- Closes a 6 L water tank for good. Cleaners carry the full tank by this part.
- Tank: PP; mouth flange 178 × 236 mm with 32 mm corners; opening inside it 165.2 × 223.2 mm.
- Datum: the middle of the flange's upper face.
- Filling: a push-in cap for a 64 mm hole. Its rim, 76 mm across, rests 10 mm above the flange.
- Carrying: a bought bow handle with M4 threads 96 mm apart.
- Load: about 7 kg, so 70 N, doubled when snatched up.
- Water with neutral detergent; the joint to the tank must not leak when tilted.
- 3,000 a year.

A joint that never opens needs no seal and no screws if the top can be welded to the tank. That settles the material: PP, like the tank. It is injection moulded, 2.4 mm thick, and parts under its flange.

The plate matches the flange, 178 × 236 mm, so the weld runs all the way round. A rib 5 mm deep drops into the opening with 0.4 mm of play on each side and centres the top while it is welded.

The handle's two 4.5 mm holes lie on the middle line, so a full tank hangs level from front to back. The filler neck stands 57 mm ahead of that line and 10 mm to one side. This leaves 14 mm between the cap's rim and the bow. The neck rises to 10 mm, where the cap's rim rests, and its 64 mm bore narrows slightly downward, so that the cap tightens as it goes in.

When a full tank is snatched up, each of the handle's screws pulls with 70 N. That would bend a flat 2.4 mm plate to about 25 MPa, while PP bears only some 10 MPa lift after lift. So two ribs run across the tank under the plate, 7 mm ahead of the handle's middle line and 7 mm behind it, each 162 mm long, 18 mm deep and 1.5 mm thick at its root, with draft to 1.1 mm at its tip. The screws sit 35 mm in from the tank's walls, which makes 70 × 35 = 2,450 N mm; the ribs and the plate over them bear that at about 9 MPa. The screws' heads fit between the ribs. The ribs' ends stay over 1 mm clear of the tank's walls, so that the air behind them gets out to the filler until the water reaches the locating rib.

The model, in FreeCAD:

```python
"""Clean tank top."""

import math
import FreeCAD as App
import Part
from FreeCAD import Vector

TUB_WALL = 2.4
TUB_FLANGE = 4
TANK_X, TANK_Y, TANK_SIZE = 93, 102, (170, 228, 180, 28)  # width, length, height, corner
HANDLE_L = 96
HANDLE_RIBS_Y, HANDLE_RIB_H = (-7, 7), 18  # under the plate, on both sides of the handle's screws
FILLER_Y = 20
FILLER_D = 64


def tan(angle):
    return math.tan(math.radians(angle))


def rod(place, d, z0, z1, draft=0):
    """A round bar along z from a place, d across at z0, which narrows by draft toward z1."""
    start = place + Vector(0, 0, z0)
    way = Vector(0, 0, 1 if z1 > z0 else -1)
    length = abs(z1 - z0)
    if draft:
        return Part.makeCone(d / 2, d / 2 - length * tan(draft), length, start, way)
    return Part.makeCylinder(d / 2, length, start, way)


def holes(places, d, depth=12):
    """Holes along the screws at those places."""
    return [rod(place, d, 0.5, -depth) for place in places]


def rounded(w, h, r, z):
    """A rounded rectangle at height z, centred on the z axis."""
    x, y = w / 2, h / 2
    k = r * (1 - math.sqrt(0.5))
    return Part.Wire([
        Part.LineSegment(Vector(-x + r, -y, z), Vector(x - r, -y, z)).toShape(),
        Part.Arc(Vector(x - r, -y, z), Vector(x - k, -y + k, z), Vector(x, -y + r, z)).toShape(),
        Part.LineSegment(Vector(x, -y + r, z), Vector(x, y - r, z)).toShape(),
        Part.Arc(Vector(x, y - r, z), Vector(x - k, y - k, z), Vector(x - r, y, z)).toShape(),
        Part.LineSegment(Vector(x - r, y, z), Vector(-x + r, y, z)).toShape(),
        Part.Arc(Vector(-x + r, y, z), Vector(-x + k, y - k, z), Vector(-x, y - r, z)).toShape(),
        Part.LineSegment(Vector(-x, y - r, z), Vector(-x, -y + r, z)).toShape(),
        Part.Arc(Vector(-x, -y + r, z), Vector(-x + k, -y + k, z), Vector(-x + r, -y, z)).toShape(),
    ])


def tub(w, h, r, z0, z1, draft=0):
    """A rounded box, w x h at z0, which narrows by draft toward z1."""
    less = abs(z1 - z0) * tan(draft)
    return Part.makeLoft([rounded(w, h, r, z0), rounded(w - 2 * less, h - 2 * less, r - less, z1)], True, True)


FILLER = Vector(TANK_X + 10, FILLER_Y + 25, 0)


def tank_top(t):
    """A plate over a tank's flange, and a rib that locates it."""
    w, l, _, r = TANK_SIZE
    plate = tub(w + 2 * TUB_FLANGE, l + 2 * TUB_FLANGE, r + TUB_FLANGE, 0, t, 0.5)
    rib = tub(w - 2 * t - 0.8, l - 2 * t - 0.8, r - t - 0.4, 0, -5, 3)
    rib = rib.cut(tub(w - 2 * t - 4.8, l - 2 * t - 4.8, r - t - 2.4, -5, 0, 1))
    return plate.fuse(rib).removeSplitter()


t, neck = TUB_WALL, FILLER - Vector(TANK_X, TANK_Y, 0)
top = tank_top(t).fuse(rod(neck, FILLER_D + 2 * t, t, 10, 1))
rib = tub(TANK_SIZE[0] - 2 * t - 3, 1.5, 0.5, 0, -HANDLE_RIB_H, 0.6)
top = top.multiFuse([rib.translated(Vector(0, y, 0)) for y in HANDLE_RIBS_Y])  # ribs against the handle's pull; air passes their ends
top = top.removeSplitter()
screws = [Vector(x, 0, t) for x in (-HANDLE_L / 2, HANDLE_L / 2)]
top = top.cut([rod(neck, FILLER_D, 10, 0, 0.6), *holes(screws, 4.5)])

result = top.removeSplitter()
Part.show(result)
```
